A reader's mains inlet, fan and two data sockets need a carrier behind the window in its cover. Take x from the window's upper left corner, seen from the machine's front, and heights from the chassis. The window is 121 mm wide at the top and 126 mm at the cover's foot, and ends 128 mm up. The cover's wall leans in by 2°; M3 screws come through it at x 16 and 106, 134 mm up. M4 threads in the chassis are at x 21 and 111, 25.5 mm in front of the wall's inner face. Below 34 mm the tub's wall stands up to 9 mm further in. The inlet snaps into 27.5 x 47.5 mm in 1.5 mm sheet. The fan is 60 mm square with holes 50 mm apart, and fingers must not reach it. The 25-pin socket needs 41.8 x 11.4 mm and screws 47 mm apart; the round one 15.6 mm and 22.2 mm. The carrier must be earthed with an M4 stud and bear plugging forces. Volume: 1,000 a year.

The snap-in inlet fixes the sheet at 1.5 mm. Galvanised steel is stiff at that thickness when plugs are pushed in, and its surface conducts, so the earth stud needs no bared patch.

The panel is 136 mm wide, laser-cut and bent. A 20 mm foot takes the two chassis screws. The lower part rises 12 mm in front of the cover's wall, clear of the tub, then cranks out at 45° above the tub's step and lies flat against the cover, leaning with it. Two tapped M3 holes near the top take the cover's screws.

Fan and inlet sit side by side, with the data sockets below them. The fan's opening is cut as seven slots, 5 mm wide with 2.5 mm bars, so the sheet is its own finger guard. The earth stud's 4.5 mm hole is in the lower part. Tumbling breaks the cut edges, which hands and leads would otherwise meet.

The model, in FreeCAD:

```python
"""Rear panel, placed as in the machine: x from its left wall, y from its front wall, z from the bench.

The window's upper left corner, from which the brief takes x, is at x 419; the chassis's top is at z 25.
"""

import math
import FreeCAD as App
import Part
from FreeCAD import Vector

WALL = 3.5
DRAFT = 2
SEAM = 72.5
HUMP_Y = (218, 391)
TAB_Z = 82
CHASSIS_Z = (21, 25)
PANEL_X, PANEL_Y, PANEL_KNEE, PANEL_TOP, PANEL_T, PANEL_FOOT = (411, 547), 375.5, 72, 164.5, 1.5, 20
PANEL_SCREWS = [(440, 362), (530, 362)]
BACK_SCREWS = [(435, 159), (525, 159)]
PANEL_EARTH = (497, 45)
FAN_AT, INLET_AT, PARALLEL_AT, SERIAL_AT, FAN_HOLES = (462, 122), (520, 122), (462, 84), (520, 86), 50
SOCKET_SCREWS = {PARALLEL_AT: 47, SERIAL_AT: 22.2}
X_AXIS = Vector(1, 0, 0)
CUT_Z, CUT_H = -1, PANEL_T + 2  # cutters stand out 1 mm on both sides of the sheet


def about(centre, size):
    return centre - size / 2, centre + size / 2


def strip(points, t, r):
    """The section of sheet t thick, bent at inside radius r along a middle line."""
    radius = r + t / 2
    along = [(b - a).normalize() for a, b in zip(points, points[1:])]
    across = [X_AXIS.cross(u) for u in along]

    def side(s):
        """One face of the sheet, s away from the middle line."""
        edges = []
        start = points[0] + across[0] * s
        for p, u, v, m, n in zip(points[1:-1], along, along[1:], across, across[1:]):
            half = u.getAngle(v) / 2
            setback = radius * math.tan(half)
            middle = (m + n).normalize()
            turn = 1 if middle.dot(v - u) > 0 else -1
            a = p - u * setback + m * s
            b = p + v * setback + n * s
            c = p + middle * (turn * (radius / math.cos(half) - radius) + s)
            edges += [Part.LineSegment(start, a).toShape(), Part.Arc(a, c, b).toShape()]
            start = b
        end = points[-1] + across[-1] * s
        edges.append(Part.LineSegment(start, end).toShape())
        return edges

    ends = [
        Part.LineSegment(p + n * (t / 2), p - n * (t / 2)).toShape()
        for p, n in ((points[0], across[0]), (points[-1], across[-1]))
    ]
    edges = side(t / 2) + side(-t / 2) + ends
    return Part.Face(Part.Wire(Part.sortEdges(edges)[0]))


def hole(at, d):
    return Part.makeCylinder(d / 2, CUT_H, Vector(at[0], at[1], CUT_Z))


def slot(at, length, width):
    """An upright slot with round ends."""
    x, y = at
    r, h = width / 2, (length - width) / 2
    a, b = Vector(x + r, y - h, CUT_Z), Vector(x + r, y + h, CUT_Z)
    c, d = Vector(x - r, y + h, CUT_Z), Vector(x - r, y - h, CUT_Z)
    wire = Part.Wire([
        Part.LineSegment(a, b).toShape(),
        Part.Arc(b, Vector(x, y + h + r, CUT_Z), c).toShape(),
        Part.LineSegment(c, d).toShape(),
        Part.Arc(d, Vector(x, y - h - r, CUT_Z), a).toShape(),
    ])
    return Part.Face(wire).extrude(Vector(0, 0, CUT_H))


def window(at, width, height, r):
    """A rectangular opening with rounded corners."""
    box = Part.makeBox(width, height, CUT_H, Vector(at[0] - width / 2, at[1] - height / 2, CUT_Z))
    corners = [e for e in box.Edges if e.BoundBox.ZLength > CUT_H / 2]
    return box.makeFillet(r, corners)


# On these faces x runs as in the machine, y runs up (on the foot, to the rear) and z runs into the sheet
TAB_FACE = App.Placement(
    Vector(0, HUMP_Y[1] - (TAB_Z - SEAM) * math.tan(math.radians(DRAFT)), TAB_Z),
    App.Rotation(X_AXIS, 90 + DRAFT),
)
PANEL = TAB_FACE * App.Placement(Vector(0, -TAB_Z, WALL), App.Rotation())  # inside of the cover's back wall
PANEL_LEG = App.Placement(Vector(0, PANEL_Y, 0), App.Rotation(X_AXIS, 90))  # the outer face of the panel's lower part
FOOT = App.Placement(Vector(0, 0, CHASSIS_Z[1]), App.Rotation())
PORT_SCREWS = [(x, at[1]) for at, pitch in SOCKET_SCREWS.items() for x in about(at[0], pitch)]


def panel_line():
    """Foot, leg, a crank out to the cover's back wall, and the face that lies against it."""
    x, y, z = PANEL_X[0], PANEL_Y - PANEL_T / 2, CHASSIS_Z[1] + PANEL_T / 2
    knee, top = (PANEL.multVec(Vector(x, v, PANEL_T / 2)) for v in (PANEL_KNEE, PANEL_TOP))
    return [
        Vector(x, PANEL_Y - PANEL_FOOT, z),
        Vector(x, y, z),
        Vector(x, y, knee.z - (knee.y - y)),
        knee,
        top,
    ]


panel = strip(panel_line(), PANEL_T, PANEL_T).extrude(Vector(PANEL_X[1] - PANEL_X[0], 0, 0))

foot_holes = [hole(at, 4.5) for at in PANEL_SCREWS]
leg_holes = [hole(PANEL_EARTH, 4.5)]

back_holes = []
for k in range(-3, 4):  # finger guard
    length = round(2 * math.sqrt(28**2 - (7.5 * k) ** 2))
    back_holes.append(slot((FAN_AT[0] + 7.5 * k, FAN_AT[1]), length, 5))
back_holes += [hole((x, y), 5.2) for x in about(FAN_AT[0], FAN_HOLES) for y in about(FAN_AT[1], FAN_HOLES)]
back_holes.append(window(INLET_AT, 27.5, 47.5, 1))
back_holes.append(window(PARALLEL_AT, 41.8, 11.4, 3))
back_holes.append(hole(SERIAL_AT, 15.6))
back_holes += [hole(at, 3.2) for at in PORT_SCREWS]
back_holes += [hole(at, 3) for at in BACK_SCREWS]

cutters = []
for face, shapes in ((FOOT, foot_holes), (PANEL_LEG, leg_holes), (PANEL, back_holes)):
    cutters += [s.transformed(face.toMatrix()) for s in shapes]

result = panel.cut(cutters)
Part.show(result)
```
